Inside the upper arm of a desktop robot, one servo twists everything beyond it. This part carries that servo's bearing and ties the arm's two side plates together. z runs along the arm from the shoulder's axis, x to the rear, y across.

- Side plates: 2 mm, inner faces at y = ±24.5. M2.5 screws come through each at x = -8, z = 44 and 60, and at x = 0, z = 68.
- Servo: 33.5 mm wide, z from 30 to 74, x from -13.75 to 44.75, corners chamfered 3 mm. Its own M2.5 screws come through the plates at x = 8, z = 44 and 60.
- Ball bearing: 30 x 37 x 4 mm, round the z axis, lower face at z = 76.5. Its rings are 1.1 mm thin and must not be squeezed.
- A turning flange of 42 mm follows at z = 81, in view.
- Loads at the bearing: 1.9 N m of bending, 10 N across; 10.6 N m of twist at stall.
- 20 a year.

Bearing seat, servo pocket and plate faces must agree in one piece, so I mill it from aluminium 6061-T6: the pocket from below, the seat from above.

The block is 49 mm wide to fill the space between the plates. A pocket of 33.7 mm leaves two cheeks of 7.65 mm, thick enough for the plates' M2.5 threads. It is open to the rear for the servo's tail and below for fitting. Its 5.5 mm corners suit a cutter that must go 41 mm deep.

The seat is 37.03 mm across and 4 mm deep. That 0.03 mm leaves room for retaining compound, which holds the thin ring without squeezing it. Beneath it a 33 mm bore leaves a shoulder to rest on. The ring round the seat is 42 mm outside, flush with the turning flange, and has a 2.5 mm wall.

The servo's screws pass 2.9 mm holes, so the bearing can centre the servo before they are tightened.

The part in OpenSCAD (millimetres):

```openscad
// Twist housing.

$fn = 96;
eps = 0.01;

LEAD_IN = 0.3;
BOND = 0.03;
SLIP = 0.05;
POCKET_PLAY = 0.1;
CLEAR = 2.9;  // for a 2.5 screw
TAPPED = 2.5;

// Servo
tail = 44.75;
w = 33.5;
d = 44;
horn_h = 2.5;
flank_x = 8;
flank_z = 8;

// Bearing
outside = 37;
width = 4;

POCKET_FRONT = -15.5;
POCKET_R = 5.5;
DECK_BORE = 33;
TWIST_FACE = 74;

// Housing
span = d + 2 * horn_h;
low = 33;
front = -18;
rear = 14;
corner = 4.5;
ring_d = 42;
tapped_x = -8;
fix_z = 68;

mid = TWIST_FACE - d / 2;
ceiling = TWIST_FACE + SLIP;
deck = TWIST_FACE + horn_h;
top = deck + width;
seat = (outside + BOND) / 2;

// x, z and diameter of the holes through each cheek.
housing_holes = [
    for (z = [mid - flank_z, mid + flank_z]) [flank_x, z, CLEAR],
    for (z = [mid - flank_z, mid + flank_z]) [tapped_x, z, TAPPED],
    [0, fix_z, TAPPED]
];

// A rectangle with round corners, between two values on x and y.
module patch(xs, ys, radius) {
    offset(r = radius) offset(delta = -radius)
        translate([xs[0], ys[0]])
            square([xs[1] - xs[0], ys[1] - ys[0]]);
}

module servo_pocket() {
    half = w / 2 + POCKET_PLAY;
    patch([POCKET_FRONT, 2 * tail], [-half, half], POCKET_R);
}

module housing_outline() {
    polygon([
        [rear, -span / 2], [rear, span / 2],
        [front + corner, span / 2], [front, span / 2 - corner],
        [front, corner - span / 2], [front + corner, -span / 2]
    ]);
}

// The servo's pocket, open below, and the bore through the deck above it.
module servo_space() {
    translate([0, 0, ceiling]) {
        mirror([0, 0, 1])
            linear_extrude(ceiling - low + eps) servo_pocket();
        cylinder(d = DECK_BORE, h = deck - ceiling + eps);
    }
    // opens the pocket into the bore
    translate([0, 0, ceiling - eps])
        linear_extrude(2 * eps)
            intersection() {
                servo_pocket();
                circle(d = DECK_BORE);
            }
}

// The bearing's seat, with a lead-in at the top.
module bearing_seat() {
    rotate_extrude()
        polygon([
            [0, deck], [seat, deck], [seat, top - LEAD_IN],
            [seat + LEAD_IN + eps, top + eps], [0, top + eps]
        ]);
}

// It joins the side plates, cradles a roll servo and carries its bearing; in the link's coordinates.
module housing() {
    difference() {
        union() {
            translate([0, 0, low])
                linear_extrude(deck - low) housing_outline();
            translate([0, 0, ceiling])
                cylinder(d = ring_d, h = top - ceiling);
        }
        servo_space();
        bearing_seat();
        for (h = housing_holes)
            translate([h[0], 0, h[1]])
                rotate([90, 0, 0])
                    cylinder(d = h[2], h = span + 2 * eps, center = true);
    }
}

housing();
```
